The thin steel bridge over a robot's loading bay needs a stiffening side plate on each edge, 40 a year. From the robot's middle and the floor, the 2 mm bridge sheet has its edge at y 110, its inner face at x ±256 and height 974 with corners of R34, and its feet on walls at 845. At each end, at y 121, the plate also holds what ends at x ±270: a liner with a 4 mm pin at height 881 and a 2.9 mm screw at 895, and a ceiling with a 2.9 mm screw at 915; at the front end only, a hood screws on from outside, M4, at 928. On top, at height 990, it takes ceiling screws of 2.9 mm at (±118, 120) and a strap's M3 screw at (−136, 120).

A flat 2 mm sheet bends easily, so the plate stands on edge against it and turns the bridge into a channel. I laser-cut it from 2 mm S355 in the shape of the arch, 16 mm deep along the legs and over the corners. The top steps down to 8 mm between x −96 and 96.

Everything the plate holds sits outside it, so I fold tabs from the same sheet. One ear at each end faces outward at x 270, with a 4.8 mm hole for the pin, 3.8 mm holes for the tapping screws and a hole for the hood's press nut. Two lips, 80 mm long, lie level at 990 mm for the ceiling and the strap. Reliefs of 2.5 mm beside each fold keep it from tearing.

Both ends are alike, so the same piece turned round serves the other edge. The holes near the bends are drilled after folding. The plate is stitch-welded to the sheet, which warps it less than a full seam, and coated with it.

The model, in CadQuery:

```python
"""Bridge cheek."""

import math

import cadquery as cq

CLINCH = {3: (4.2, 6.3, 1.5), 4: (5.4, 7.9, 2), 5: (6.4, 8.7, 2), 6: (8.7, 11, 4)}  # press nuts: shank, body, height
TAB_CLEAR = 3.8
SHEET, BEND_R = 2, 2  # all folded steel, S355
FOLD = SHEET + BEND_R
RELIEF = 2.5
WEB_X, FLANGE_X, FLARE_X, FRAME_Y = 256, 272, 288, 112
JOINT_Z = 845
EAR_Y, EAR_HOLE_Y, EAR_R = 132, 121, 8
BRIDGE_EAR = (872, 936)
TABS = [(338, 1), (503, -1), (707, 1), (888, -1)]  # height of each liner tab, and the side of its pin
TAB_PITCH = 7
TAB_PIN = 4
ARCH_X, ARCH_Z = 222, 940  # centre of the bridge's corners
ARCH_R = WEB_X - ARCH_X
BRIDGE_FLOOR, BRIDGE_TOP = ARCH_Z + ARCH_R + SHEET, ARCH_Z + FLANGE_X - ARCH_X
WAIST_X, WAIST_Z, WAIST_CHAMFER = 96, 982, 3
TOP_LIP, TOP_LIP_Y = (104, 184), 130
POST_AT = (118, 120)
STRAP_SCREW_X = 136
CEILING_TAB_Z = 915
HOOD_SCREW_Z = 928


def across(y):
    """The workplane at y with sketch axes x and z; its normal is -y."""
    return cq.Workplane("XZ", origin=(0, y, 0))


def folded(plane, reach, length):
    """A bend and its flat, in section on a plane at the bend axis; the flat reaches along the plane's y."""
    c = math.sqrt(0.5)
    return (
        cq.Workplane(plane)
        .moveTo(0, -FOLD)
        .threePointArc((FOLD * c, -FOLD * c), (FOLD, 0))
        .lineTo(FOLD, reach)
        .lineTo(BEND_R, reach)
        .lineTo(BEND_R, 0)
        .threePointArc((BEND_R * c, -BEND_R * c), (0, -BEND_R))
        .close()
        .extrude(length)
    )


def ear_notch(z0, z1):
    """What an ear and its reliefs take from the flange."""
    x, out = FLANGE_X - FOLD, FLARE_X + 1
    return [(out, z0 - RELIEF), (x - 1.5, z0 - RELIEF), (x - 1.5, z0), (x, z0), (x, z1), (x - 1.5, z1), (x - 1.5, z1 + RELIEF), (out, z1 + RELIEF)]


def lip_notch(a, b, z):
    """What the top lip and its reliefs take from the web."""
    return [(a - RELIEF, BRIDGE_TOP), (a - RELIEF, z - 1.5), (a, z - 1.5), (a, z), (b, z), (b, z - 1.5), (b + RELIEF, z - 1.5), (b + RELIEF, BRIDGE_TOP)]


def tab_holes(z, pin):
    """Heights and sizes of the holes for one liner tab."""
    return [(z + pin * TAB_PITCH, TAB_PIN + 0.8), (z - pin * TAB_PITCH, TAB_CLEAR)]


y, z = FRAME_Y + BEND_R, BRIDGE_TOP - FOLD
half = (
    across(FRAME_Y)
    .moveTo(0, WAIST_Z)
    .lineTo(WAIST_X, WAIST_Z)
    .lineTo(WAIST_X, BRIDGE_TOP - WAIST_CHAMFER)
    .lineTo(WAIST_X + WAIST_CHAMFER, BRIDGE_TOP)
    .lineTo(ARCH_X, BRIDGE_TOP)
    .tangentArcPoint((FLANGE_X, ARCH_Z), relative=False)
    .lineTo(FLANGE_X, JOINT_Z)
    .lineTo(WEB_X, JOINT_Z)
    .lineTo(WEB_X, ARCH_Z)
    .tangentArcPoint((ARCH_X, BRIDGE_FLOOR - SHEET), relative=False)
    .lineTo(0, BRIDGE_FLOOR - SHEET)
    .close()
    .extrude(SHEET)
    .cut(across(FRAME_Y).polyline(ear_notch(*BRIDGE_EAR)).close().extrude(SHEET))
    .cut(across(FRAME_Y).polyline(lip_notch(*TOP_LIP, z)).close().extrude(SHEET))
)

z0, z1 = BRIDGE_EAR
ear = (
    folded(cq.Plane((FLANGE_X - FOLD, y, z0), (1, 0, 0), (0, 0, 1)), EAR_Y - y, z1 - z0)
    .faces(">Y")
    .edges("|X")
    .fillet(EAR_R)
)
for height, d in (*tab_holes(*TABS[3]), (CEILING_TAB_Z, TAB_CLEAR), (HOOD_SCREW_Z, CLINCH[4][0])):
    ear = ear.cut(cq.Workplane("YZ").center(EAR_HOLE_Y, height).circle(d / 2).extrude(FLANGE_X + 1))

a, b = TOP_LIP
lip = (
    folded(cq.Plane((b, y, z), (0, 0, 1), (-1, 0, 0)), TOP_LIP_Y - y, b - a)
    .faces(">Y")
    .edges("|Z")
    .fillet(3)
)
for x, d in ((POST_AT[0], TAB_CLEAR), (STRAP_SCREW_X, CLINCH[3][0])):
    lip = lip.cut(cq.Workplane("XY", origin=(x, POST_AT[1], BRIDGE_TOP)).circle(d / 2).extrude(-SHEET))

result = half.union(ear).union(lip).mirror("YZ", union=True)
```
